To let a robot's turret turn a full 180° each way before it stops, its dog pushes this swinging part aside until it lies flat on a soft buffer, on either hand. The pivot stands 343 mm from the turret's axis and carries a flanged dry bush, 39 mm outside and 26 long with a 2 mm flange below. Heights count from the top of that flange. The dog is 38 mm wide, spans radii of 174 to 216 mm and ends at a height of 24 mm. The turret's neck, of 173 mm radius, and its rim at a height of 46 mm must not be touched. The buffers' 42 mm long faces are centred 59 mm along from the pivot, 33 mm from its axis, and turned 8.5° from the mid-line. In an overrun a buffer pushes back with up to 293 kN, while the dog bears about 125 mm from the pivot. Dusty foundry; 300 a year.

The blow decides the steel. The dog's share is 293 × 59 / 125 = 138 kN, so I mill the lever from tempered 42CrMo4 bar of about 30 HRC and paint it.

Both flanks taper by 8°. After a swing of 16.5° the flank lies flat on the buffer, since 16.5 − 8 = 8.5°. The nose reaches 166 mm from the pivot and passes the neck with 4 mm to spare.

At the nose the lever is 44 mm thick: it overlaps the dog by 20 mm and stays 2 mm under the rim. Round the pivot 28 mm is enough for the bush, with a 33 mm radius that leaves 13.5 mm of steel about its seat. The step between the two lies 42 mm out and has a 5 mm radius.

On the thinner side of that step the lever bends with (293 − 138) kN × 42 mm = 6.5 kN m, if both pushes are taken as parallel. On 28 × 55 mm this gives about 460 MPa, below a yield of some 700.

The model, in CadQuery:

```python
"""Stop lever."""

import math
import cadquery as cq

LEVER_REACH = 166
LEVER_EYE = 33
LEVER_TAPER = 8
LEVER_NOSE_T, LEVER_EYE_T, LEVER_STEP, LEVER_STEP_R = 44, 28, 42, 5
LEVER_BUSH = (35, 39, 26, 47, 2)


def lever_outline(plane):
    """Both flanks run from the eye toward the nose, which points to -x."""
    taper = math.radians(LEVER_TAPER)
    nose = (LEVER_EYE - LEVER_REACH * math.sin(taper)) / math.cos(taper)
    x, y = -LEVER_EYE * math.sin(taper), LEVER_EYE * math.cos(taper)
    return (
        cq.Workplane(plane)
        .moveTo(-LEVER_REACH, -nose)
        .lineTo(x, -y)
        .threePointArc((LEVER_EYE, 0), (x, y))
        .lineTo(-LEVER_REACH, nose)
        .close()
    )


lever = lever_outline("XY").extrude(LEVER_NOSE_T).edges("|Z and <X").fillet(3)

step = (
    cq.Workplane("XY")
    .box(LEVER_STEP + 2 * LEVER_EYE, 4 * LEVER_EYE, 2 * LEVER_NOSE_T - LEVER_EYE_T, centered=(False, True, False))
    .translate((-LEVER_STEP, 0, LEVER_EYE_T))
    .edges("|Y and <X and <Z")
    .fillet(LEVER_STEP_R)
)
lever = lever.cut(step)

# bush's seat
lever = (
    lever.faces("<Z")
    .workplane(origin=(0, 0, 0))
    .hole(LEVER_BUSH[1])
    .faces("<Z")
    .edges(cq.selectors.NearestToPointSelector((0, 0, 0)))
    .chamfer(0.5)
)

result = lever
```
